Barrel and frame of an air cylinder, 32 mm bore; 50,000 a year. Depths in mm from the front face.

- Front cover: flange 33.9 across, 3.3 to 4.3; pilot 31.96, to 8.5; O-ring 32.6 across, from 5.7 to 7.7. Held by a 34 mm DIN 472 circlip, 1.5 thick.
- Rear cover: 33.9 across, 39.3 to 43, then a 30° bevel to 43.9; O-ring 34.6 across. Never removed.
- Piston seal: 33 across when free, enters from the front, sweeps 21.65 to 34.8.
- Two G1/8 fittings on one side, studs 5.5 long.
- Screws on a 34 square: M6 at both ends, or M4 right through on 8 mm washers.
- Two switches slide lengthwise: one 4.4 wide with 35° shoulders; one 5.7 wide, whose 1.2 thick hook grips under a ledge.

Proof pressure 13.5 bar; stops put 2.5 kN on either cover. Section within 60 x 60.

Slots, port rib and square all run lengthwise, so one extrusion die makes them and machining is left with the bore, ports and holes. I choose 6063-T6, hard anodised for the seal to run on; the bore is cut to 32.04 mm for the coat.

The 34 mm seats end in steps at 4.3 and 39.3 mm. Behind the front step the bore starts at 33.1 mm, wider than the seal and the pilot's O-ring, and a 1.4 mm ramp closes both. Airways of 2 mm open at 10.5 and 38 mm, outside the seal's sweep; the bore is relieved under the front one, which the seal passes at assembly.

The lip ahead of the circlip groove is 1.7 mm thick, twice the groove's depth. At the rear, where nothing comes out again, the rim is swaged over the cover's bevel. The wider switch slots leave 1.8 mm of wall over the rear seat: 1.35 x 34 / 3.6 = 13 MPa.

CAD program (CadQuery, mm):

```python
"""Body."""

import math
import cadquery as cq

BORE = 32
BORE_D = BORE + 0.04  # H8 once it is hard anodised
STROKE = 10
EDGE = 0.3  # broken edges and lead-ins
SQUARE = 44
LENGTH = 34.5 + STROKE
BEVEL = 2.3
DIE_RADIUS = 0.4  # on every corner of the section
RIB_HEIGHT = 6
RIB_WIDTH = 15
RIB_LEAN = 21  # degrees
HOOK_SLOT_DEPTH = 3.2  # the pair of slots in each plain face
HOOK_SLOT_MOUTH = 16.6
HOOK_SLOT_WIDTH = 19.2
HOOK_SLOT_LIP = 1.7
FIN = 1.9
SIDE_SLOT_ANGLE = 25  # degrees to either side of the rib
SIDE_SLOT_FLOOR = 19.3  # from the axis
SIDE_SLOT_WIDTH = 4.9
SIDE_SLOT_WALL = 3.9  # from the floor to the shoulders
SIDE_SLOT_MOUTH = 3.5
SIDE_SLOT_SHOULDER = 35  # degrees
HOLE_PITCH = 34
HOLE_D = 4.6
MOUNT_THREAD = 6
MOUNT_THREAD_DEPTH = 16
MOUNT_DRILL = 5
MOUNT_DRILL_DEPTH = 18
MOUNT_SINK = 6.3
COUNTERBORE = 8.2
COUNTERBORE_DEPTH = 5.5
COUNTERBORE_EDGE = 0.2
DRILL_POINT = 118  # degrees
PORT_AT = (8, LENGTH - 9)
PORT_THREAD = 9.73
PORT_THREAD_DEPTH = 8  # with the tap's lead of 1.5 pitches; the stud of an ISO 16030 fitting is 5.5 long
PORT_DRILL = 8.8
PORT_DEPTH = 9.4  # its floor stays clear of the circlip groove; a little deeper than a taper port: the taps are parallel, and need 1.5 pitches under their tip
PORT_SINK = 10.6
AIRWAY_D = 2
AIRWAY_OFFSET = 2.5  # toward the rear: each opens just inside a cover, beyond the piston seal's stroke
SEAT_D = 34
FRONT_STEP_AT = 4.3
REAR_STEP_AT = 39.3
ENTRY_D = 33.1  # the bore's mouth, and its relief under the front airway: wider than the piston seal and the pilot's O-ring
SEAL_LEAD = 1.4  # the 20 degree ramps that close these rings to the bore
AIRWAY_RELIEF = 2.6  # long; the piston seal goes in past the front airway without touching its edge
SEAL_EXIT = 0.9  # the 30 degree ramp on which the piston seal leaves that relief when it is drawn out
REAR_MOUTH = 34.9  # wider than the rear cover's O-ring
REAR_LEAD = 1.2  # its 20 degree ramp
CLIP_AT = 1.7  # the lip before the groove is twice as thick as the groove is deep; it takes every forward stop
CLIP_GROOVE_D = 35.7  # for a 34 mm bore circlip, DIN 472
CLIP_GROOVE_WIDTH = 1.6
SWAGE_WIDTH = 1.15  # of the rim that is pushed in over the rear cover
SWAGE_DEPTH = 0.6
SWAGE_REACH = 0.6  # of the lip that it forms on the cover's bevel
COVER_D = SEAT_D - 0.1  # anodising takes 0.03 of the play
REAR_RIM = 3.7  # its thickness at the outside, where the bevel starts
REAR_BEVEL = 30  # degrees from its back; the swaged lip lies on it, and so is thickest at its root
AIRWAY_RELIEF_AT = PORT_AT[0] + AIRWAY_OFFSET - AIRWAY_RELIEF / 2
RIB_TOP = SQUARE / 2 + RIB_HEIGHT


def tan(degrees):
    return math.tan(math.radians(degrees))


def half_section(*corners):
    """What is revolved about z, from (diameter, z) corners."""
    return cq.Workplane("XZ").polyline([(d / 2, z) for d, z in corners]).close()


def band(inside, outside, start, width):
    """The half section of a plain ring or groove."""
    return half_section((inside, start), (outside, start), (outside, start + width), (inside, start + width))


def both_sides(*corners):
    """A closed outline, symmetrical about x."""
    return [*corners, *[(x, -y) for x, y in reversed(corners)], corners[0]]


def side_slot_shoulder(width):
    """How far above a side slot's floor its shoulders have closed to this width."""
    return SIDE_SLOT_WALL + (SIDE_SLOT_WIDTH - width) / 2 / tan(SIDE_SLOT_SHOULDER)


def body_section():
    """The extrusion's outside, with the rib toward +x."""
    half, floor = SQUARE / 2, SQUARE / 2 - HOOK_SLOT_DEPTH
    rib_root = RIB_WIDTH / 2 + RIB_HEIGHT * tan(RIB_LEAN)
    neck = side_slot_shoulder(SIDE_SLOT_MOUTH)
    side_slot = both_sides((0, SIDE_SLOT_WIDTH / 2), (SIDE_SLOT_WALL, SIDE_SLOT_WIDTH / 2), (neck, SIDE_SLOT_MOUTH / 2), (2 * neck, SIDE_SLOT_MOUTH / 2))
    undercut = HOOK_SLOT_DEPTH - HOOK_SLOT_LIP
    return (
        cq.Sketch()
        .rect(SQUARE, SQUARE)
        .vertices().chamfer(BEVEL).reset()
        .polygon(both_sides((half, -rib_root), (RIB_TOP, -RIB_WIDTH / 2)))
        .parray(floor + HOOK_SLOT_DEPTH / 2, 90, 180, 3)
        .rect(HOOK_SLOT_DEPTH, HOOK_SLOT_MOUTH, mode="s").reset()
        .parray(floor + undercut / 2, 90, 180, 3)
        .rect(undercut, HOOK_SLOT_WIDTH, mode="s").reset()
        .parray(floor + HOOK_SLOT_DEPTH / 2, 90, 180, 3)
        .rect(HOOK_SLOT_DEPTH, FIN).reset()
        .parray(SIDE_SLOT_FLOOR, -SIDE_SLOT_ANGLE, 2 * SIDE_SLOT_ANGLE, 2)
        .polygon(side_slot, mode="s").reset()
        .clean()
        .vertices().fillet(DIE_RADIUS).reset()
    )


def machined_body():
    """The body before its rear rim is swaged."""
    point = 1 / 2 / tan(DRILL_POINT / 2)  # a drill's cone, for each mm of diameter
    mounting_hole = half_section(
        (0, 0), (COUNTERBORE + 2 * COUNTERBORE_EDGE, 0), (COUNTERBORE, COUNTERBORE_EDGE), (COUNTERBORE, COUNTERBORE_DEPTH),
        (MOUNT_SINK, COUNTERBORE_DEPTH), (MOUNT_THREAD, COUNTERBORE_DEPTH + (MOUNT_SINK - MOUNT_THREAD) * point),
        (MOUNT_THREAD, MOUNT_THREAD_DEPTH), (MOUNT_DRILL, MOUNT_THREAD_DEPTH), (MOUNT_DRILL, MOUNT_DRILL_DEPTH),
        (HOLE_D, MOUNT_DRILL_DEPTH + (MOUNT_DRILL - HOLE_D) * point), (HOLE_D, LENGTH / 2), (0, LENGTH / 2)).revolve()
    mounting_hole = mounting_hole.union(mounting_hole.mirror("XY", (0, 0, LENGTH / 2)))
    mounting_holes = (
        cq.Workplane("XY")
        .rarray(HOLE_PITCH, HOLE_PITCH, 2, 2)
        .eachpoint(lambda loc: mounting_hole.val().moved(loc))
    )

    body = cq.Workplane("XY").placeSketch(body_section()).extrude(LENGTH)
    body = body.faces("|Z").edges().chamfer(EDGE)
    # Bore, with a seat for each cover
    body = body.cut(half_section(
        (0, 0), (SEAT_D + 2 * EDGE, 0), (SEAT_D, EDGE), (SEAT_D, FRONT_STEP_AT), (ENTRY_D, FRONT_STEP_AT),
        (BORE_D, FRONT_STEP_AT + SEAL_LEAD), (BORE_D, REAR_STEP_AT), (SEAT_D, REAR_STEP_AT), (SEAT_D, LENGTH - REAR_LEAD),
        (REAR_MOUTH, LENGTH), (0, LENGTH)).revolve())
    # Relief under the front airway
    start, end = AIRWAY_RELIEF_AT, AIRWAY_RELIEF_AT + AIRWAY_RELIEF
    body = body.cut(half_section(
        (0, start - SEAL_EXIT), (BORE_D, start - SEAL_EXIT), (ENTRY_D, start), (ENTRY_D, end), (BORE_D, end + SEAL_LEAD), (0, end + SEAL_LEAD)).revolve())
    body = body.cut(band(BORE, CLIP_GROOVE_D, CLIP_AT, CLIP_GROOVE_WIDTH).revolve())
    body = body.cut(mounting_holes)
    return (
        body.copyWorkplane(cq.Workplane("YZ", origin=(RIB_TOP, 0, 0)))
        .pushPoints([(0, at) for at in PORT_AT])
        .cskHole(PORT_THREAD, PORT_SINK, 90, PORT_THREAD_DEPTH)
        .pushPoints([(0, at) for at in PORT_AT])
        .hole(PORT_DRILL, PORT_DEPTH)
        .pushPoints([(0, at + AIRWAY_OFFSET) for at in PORT_AT])
        .hole(AIRWAY_D, RIB_TOP - BORE / 4)
    )


rim = LENGTH - SWAGE_DEPTH
# The rear rim, pressed down and in over the cover
body = machined_body().cut(band(BORE, SEAT_D + 2 * SWAGE_WIDTH, rim, SWAGE_DEPTH).revolve())
root, tip = [(d, REAR_STEP_AT + REAR_RIM + (COVER_D - d) / 2 * tan(REAR_BEVEL)) for d in (SEAT_D + SWAGE_WIDTH, SEAT_D - 2 * SWAGE_REACH)]
body = body.union(half_section(tip, root, (root[0], rim), (tip[0], rim)).revolve())

result = body
```
